A warehouse robot runs on aluminium tracks, and each of its wheels needs a tread. The wheel is an aluminium casting with a plain cylindrical rim, 100 mm in diameter and 18 mm wide. Its axle runs 65 mm above the track floor. Neighbouring robots pass close by, so the tread may stand no more than 1 mm outside the rim's outer face.

At worst, braking with a full bin, one wheel carries 900 N. It may drive or brake with all the grip it has, about 500 N. Top speed is 3.1 m/s, for up to 20 hours a day, in a dry and dusty hall. The wheel is also set down on the track at each change of direction.

Worn wheels are exchanged complete, tread and casting together. Eight wheels on each of 2,000 robots make 16,000 treads a year.

The axle height fixes the outside at 130 mm, which leaves 15 mm of rubber on the rim. I use natural rubber at 90 Shore A. It grips aluminium, and it is hard enough to keep the wheel's height steady under load.

The tread is moulded and vulcanised straight onto the primed casting. The bond covers π x 100 x 18 = 5,650 mm². Braking with 500 N at the tread's 65 mm radius puts 500 x 65 / 50 = 650 N on the bond at 50 mm, and shears it at only 0.115 MPa on average. It needs no ribs or undercuts in the rim, and 16,000 a year justify the press tools.

The tyre is as wide as the rim, 18 mm, so nothing stands out toward a passing robot. Both outer edges are rounded by 3 mm, because a sharp edge would tear when the wheel is set down against a track wall. A 12 mm flat remains, loaded with 900 / 12 = 75 N per mm of width. Each side face has a shallow ring groove at 108 mm diameter.

The part in CadQuery (millimetres):

```python
"""Tyre. A hard tread compound, 90 Shore A."""

import cadquery as cq

BOTH = (-1, 1)
WHEEL_D = 130
WHEEL_W = 18
WHEEL_RIM_D = 100
TYRE_EDGE, TYRE_RING_D, TYRE_RING_R = 3, 108, 0.8

tyre = (
    cq.Workplane("XY")
    .circle(WHEEL_D / 2)
    .extrude(WHEEL_W / 2, both=True)
    .edges(">Z or <Z")
    .fillet(TYRE_EDGE)
    .faces(">Z")
    .workplane(origin=(0, 0, 0))
    .hole(WHEEL_RIM_D)
)

rings = (
    cq.Workplane("XZ")
    .pushPoints([(TYRE_RING_D / 2, s * WHEEL_W / 2) for s in BOTH])
    .circle(TYRE_RING_R)
    .revolve(360, (0, 0, 0), (0, 1, 0))
)

result = tyre.cut(rings)
```
